Design the last segment of the middle finger of a robotic hand, which a cord bends and an elastic opens. Datum: its joint axis, with the finger pointing forward and its back up.

- It enters a fork with 9 mm outer radius, 21 mm wide outside and 16.2 mm between its cheeks.
- Two 6 mm pivots reach in from the sides, 5.2 mm from the fork's outer faces. The middle between them must stay free.
- The tip waits bent down by 84° and closes to 90°. It must stop at 84° on two ledges in the fork. The ledges lie 3 mm below the axis, between 8.6 and 10.6 mm behind it, and 4.9 to 8.1 mm from the middle. Over them the fork is hollowed out to 11 mm from the axis.
- A 1.6 mm cord arrives 4.5 mm below the axis and ends here in a knot. It pulls with up to 4.2 N.
- A 0.6 mm elastic of about 0.9 N is tied to the back.
- It should look like a fingertip; 10 a year.

The fork sets the width of the joint and the cord sets its middle. What remains is a round-ended bar, 21 mm wide and 16.4 mm thick, ending 29.7 mm ahead of the axis. It is printed in PLA on its back, so its layers run along the finger.

At the joint it narrows to 15.4 mm, which leaves 0.4 mm to each fork cheek. Two inner cheeks of 2.4 mm carry the pivots in 6.4 mm bores, and the pocket between them is open for the cord.

Two spurs, 3 mm thick and as wide as the cheeks, stand 2.4 mm out from their rims. They are turned by 84°, so they meet the ledges at just the waiting angle.

The cord runs in a 2.8 mm bore to a 5.6 mm recess in the pad. The knot lies in there, below the surface. A 2 mm hole in the back holds the elastic.

The part in CadQuery (millimetres):

```python
"""Long finger tip."""

import math

import cadquery as cq

FINGERS = {"Index": (31.5, 19.5, 18, 36, 27.5), "Middle": (7.5, 21, 19, 39, 27.5), "Ring": (-16.5, 19.5, 18, 36, 27.5), "Little": (-38.5, 17, 13, 37.5, 21)}
POSE = {"Index": (-12, 70, 71), "Middle": (-10, 76, 84), "Ring": (-13, 71, 71), "Little": (-11, 69, 61), "Thumb": (-17, 77, 63)}
FORK_R, TONGUE_R, TIP_LENGTH = 9, 8.2, 21.5
CHEEK, GAP, EDGE = 2.4, 0.4, 1.2
TONGUE_LIP = 5
SHOULDER_LIP = 6.5
LIP_THICK = 3.6
PIVOT_BORE_D = 6.4
CORD_WAY_D = 2.8
CORD_DROP = 4.5
ELASTIC_WAY_D = 1.6
ELASTIC_SINK = 2
SPUR_REACH = 2.4
SPUR_THICK = 3
TIE_HOLE_D, TIE_INSET = 2, 4  # in the back of each segment, from its lips


def bar(length, radius, width):
    """A blank with round ends and eased edges."""
    return (
        cq.Workplane("YZ")
        .center(-length / 2, 0)
        .slot2D(length + 2 * radius, 2 * radius)
        .extrude(width / 2, both=True)
        .faces("|X")
        .edges()
        .fillet(EDGE)
    )


def swing_room(x, depth, radius, lip):
    """The room in which a round end folds through a right angle, from x on by depth; the segment lies on toward -y."""
    far = 2 * radius
    start = math.acos(-lip / radius)
    middle = (start + math.pi) / 2
    return (
        cq.Workplane("YZ", origin=(x, 0, 0))
        .moveTo(-lip, radius * math.sin(start))
        .threePointArc((radius * math.cos(middle), radius * math.sin(middle)), (-radius, 0))
        .lineTo(-radius, -far)
        .lineTo(far, -far)
        .lineTo(far, far)
        .lineTo(-lip, far)
        .close()
        .extrude(depth)
    )


def tongue_room(radius, fork_radius, width):
    """What is cut from a round end to leave two inner cheeks: the shoulders, the cord's pocket and the pivots' bores."""
    outer = width / 2 - CHEEK - GAP
    wall = radius + 1
    corners = [(wall, -wall), (-wall, -wall), (-wall, radius - LIP_THICK), (-TONGUE_LIP, radius - LIP_THICK), (-TONGUE_LIP, wall), (wall, wall)]
    room = cq.Workplane("YZ").polyline(corners).close().extrude(outer - CHEEK, both=True)
    for side in (-1, 1):
        room = room.union(swing_room(side * outer, side * 2 * CHEEK, fork_radius + GAP, SHOULDER_LIP))
    bores = cq.Workplane("YZ").circle(PIVOT_BORE_D / 2).extrude(width / 2, both=True)
    return room.union(bores)


def cord_ways(length, radius, tie, drop=CORD_DROP):
    """The tendon's bore under the axes, from y = 0 to -length; over it a tie hole and a bore, at whose mouths the elastics are knotted."""
    cord = cq.Workplane("XZ").center(0, -drop).circle(CORD_WAY_D / 2).extrude(length)
    elastic = cq.Workplane("XZ").center(0, radius - ELASTIC_SINK).circle(ELASTIC_WAY_D / 2).extrude(length)
    tie_hole = cq.Workplane("XY", origin=(0, tie, radius - ELASTIC_SINK - 1)).circle(TIE_HOLE_D / 2).extrude(2 * ELASTIC_SINK)
    return cord.union(elastic).union(tie_hole)


def spurs(radius, width):
    """On the rims of a tongue's cheeks, as they lie in the fork at rest."""
    middle = width / 2 - CHEEK - GAP - CHEEK / 2
    rim = cq.Workplane("YZ").circle(radius + SPUR_REACH).extrude(width / 2, both=True)
    return (
        cq.Workplane("XY", origin=(0, 1.25 * radius, -SPUR_THICK / 2))
        .pushPoints([(-middle, 0), (middle, 0)])
        .box(CHEEK, 1.5 * radius, SPUR_THICK)
        .intersect(rim)
    )


def tip_segment(width, length, radius, fork_radius, rest):
    tie = -TONGUE_LIP - TIE_INSET
    # the tendon's knot lies in the pad
    knot = cq.Workplane("XY", origin=(0, -length + 2, CORD_WAY_D - CORD_DROP)).circle(CORD_WAY_D).extrude(-radius)
    return (
        bar(length, radius, width)
        .cut(tongue_room(radius, fork_radius, width))
        .union(spurs(radius, width).rotate((0, 0, 0), (1, 0, 0), -rest))
        .cut(cord_ways(length - 2, radius, tie))
        .cut(knot)
    )


finger = "Middle"

result = tip_segment(FINGERS[finger][1], TIP_LENGTH, TONGUE_R, FORK_R, POSE[finger][2])
```
